The front of a 2.2 kg robot vacuum rests on one small swivelling caster. This is its rolling part.

- It turns on a fixed steel pin, 3 mm across, whose axis lies 12 mm above the floor.
- The fork's cheeks stand at least 12.6 mm apart.
- The swivel axis is 5.5 mm ahead of the pin. A screw-like head on that axis, 7 mm across, hangs down to 24.2 mm above the floor.
- It carries about 4 N, runs some 600 m a day, and is often twisted on the spot as the robot turns.
- Floors are hard or carpeted, with grit, hair and sometimes damp. No lubrication in service.
- 30,000 a year, for a cheap product.

The pin's height fixes the diameter at 24 mm. What remains is wear, friction and how the roller behaves when it is twisted.

Moulded nylon, PA6, runs dry on a steel pin and resists grit. It swells in damp air, by roughly 0.1 mm over the 12 mm width, and the fork's 0.6 mm of room allows for that.

The tread is crowned: 24 mm across in the middle and 21.6 mm at its edges. It touches a hard floor near its middle and scrubs little as the caster swivels.

The hub is as wide as the roller, to spread the load along the pin and keep the roller upright. A 2 mm web joins it to the rim, which avoids a thick section that would sink. The bore is 3.2 mm in the middle and widens to 3.3 mm at both ends, because two core pins meet there. A new roller therefore bears on the pin at the bore's middle, and along the whole hub only once some 0.06 mm has worn away there. The mould parts at the crown.

The part in FreeCAD (millimetres):

```python
"""Caster roller. Origin in its middle, z along the pin."""

import math

import FreeCAD as App
import Part
from FreeCAD import Vector

DRAFT, CORE_DRAFT = 0.7, 0.55  # degrees
ROLLER_D = 24
ROLLER_W = 12
ROLLER_PIN_D = 3
SIDES = (1, -1)  # toward either end of the pin


def lean(height, angle=DRAFT):
    """How far a drafted face moves over that height."""
    return abs(height) * math.tan(math.radians(angle))


r, half, hole = ROLLER_D / 2, ROLLER_W / 2, (ROLLER_PIN_D + 0.2) / 2
edges = [Part.Arc(Vector(r - 1.2, 0, -half + 0.4), Vector(r, 0, 0), Vector(r - 1.2, 0, half - 0.4)).toShape()]
for side in SIDES:
    edges += Part.makePolygon([
        Vector(r - 1.2, 0, side * (half - 0.4)),
        Vector(r - 2.6, 0, side * (half - 0.4)),
        Vector(r - 2.8, 0, side),
        Vector(hole + 1.9, 0, side),
        Vector(hole + 1.75, 0, side * half),
        Vector(hole + lean(half, CORE_DRAFT), 0, side * half),
        Vector(hole, 0, 0),
    ]).Edges
profile = Part.Face(Part.Wire(Part.sortEdges(edges)[0]))
roller = profile.revolve(Vector(0, 0, 0), Vector(0, 0, 1), 360)

result = roller
Part.show(result)
```
